- One of two parallel shafts that guide the carriage of a linear slide.
- Datum: the shaft's tail end.
- Tail plate: a 12 mm seat, 2.5 mm deep. An M5 screw comes through its floor and enters the shaft by 9.7 mm.
- Bearing block: a 12 mm bore from 182.5 to 193 mm, through which the shaft is pushed at assembly.
- Motor plate: a blind 12 mm bore from 232.5 mm, its floor at 237.5 mm. The shaft must not press on that floor.
- Two ball bushings for a 12 mm g6 shaft roll between tail plate and block.
- Load: 100 N across the shaft in mid-span, with 0.1 mm of sag at most.
- Open to room air and fine dust.
- 6,000 a year.

Balls roll straight on this shaft, so its surface must be hard. It is 100Cr6, induction hardened, ground and hard chromed against rust. Grinding to 11.97 mm and 10 µm of chrome bring it to 11.99 mm, inside g6.

The free span is 182.5 - 2.5 = 180 mm. Taken as simply supported, the shaft sags 100 x 180³ / (48 x 210,000 x 1,018) = 0.06 mm, within the 0.1 mm allowed.

It is 237 mm long, 0.5 mm short of the blind bore's floor, so only the tail screw fixes it lengthwise.

The ends are turned before hardening, while the steel is soft. The tail end gets an M5 thread 12 mm deep. Both ends have 0.5 mm chamfers, which lead the shaft into bushings and bores.

The model, in build123d:

```python
"""Guide shaft. The tapped tail end is z = 0."""

import math
from build123d import *

EDGE = 0.3  # broken edges
LEAD_IN = 0.5  # mouths of bores, ends of shafts
PITCH = {2.5: 0.45, 3: 0.5, 5: 0.8, 6: 1.0}
BASE_LENGTH = 230
GUIDE = 12
GUIDE_FIT = 0.03
GUIDE_TAIL_SEAT, GUIDE_MOTOR_SEAT, GUIDE_END_GAP = 2.5, 5, 0.5
GUIDE_LENGTH = BASE_LENGTH + GUIDE_TAIL_SEAT + GUIDE_MOTOR_SEAT - GUIDE_END_GAP
GUIDE_THREAD, GUIDE_DRILL = 12, 15  # M5 in the tail end
DOWN = (Align.CENTER, Align.CENTER, Align.MAX)


def turned(profile):
    """A solid of revolution about z from (radius, z) corners."""
    with BuildPart() as part:
        with BuildSketch(Plane.XZ):
            Polygon(*profile, align=None)
        revolve(axis=Axis.Z)
    return part.part


def tapped(d, thread, drill):
    """A blind tapped hole from z = 0 downward: thread, core hole and drill point."""
    core = (d - PITCH[d]) / 2
    point = core / math.tan(math.radians(59))
    return turned([(0, 0), (0, -drill - point), (core, -drill), (core, -thread), (d / 2, -thread), (d / 2, -EDGE), (d / 2 + EDGE, 0)])


def rims(part, axis=Axis.Z):
    """The outlines of a prism's two end faces."""
    faces = part.faces().sort_by(axis)
    return faces[0].outer_wire().edges() + faces[-1].outer_wire().edges()


with BuildPart() as part:
    Cylinder((GUIDE - GUIDE_FIT) / 2, GUIDE_LENGTH, align=DOWN)
    chamfer(rims(part.part), LEAD_IN)
    add(tapped(5, GUIDE_THREAD, GUIDE_DRILL), mode=Mode.SUBTRACT)

result = part.part
```
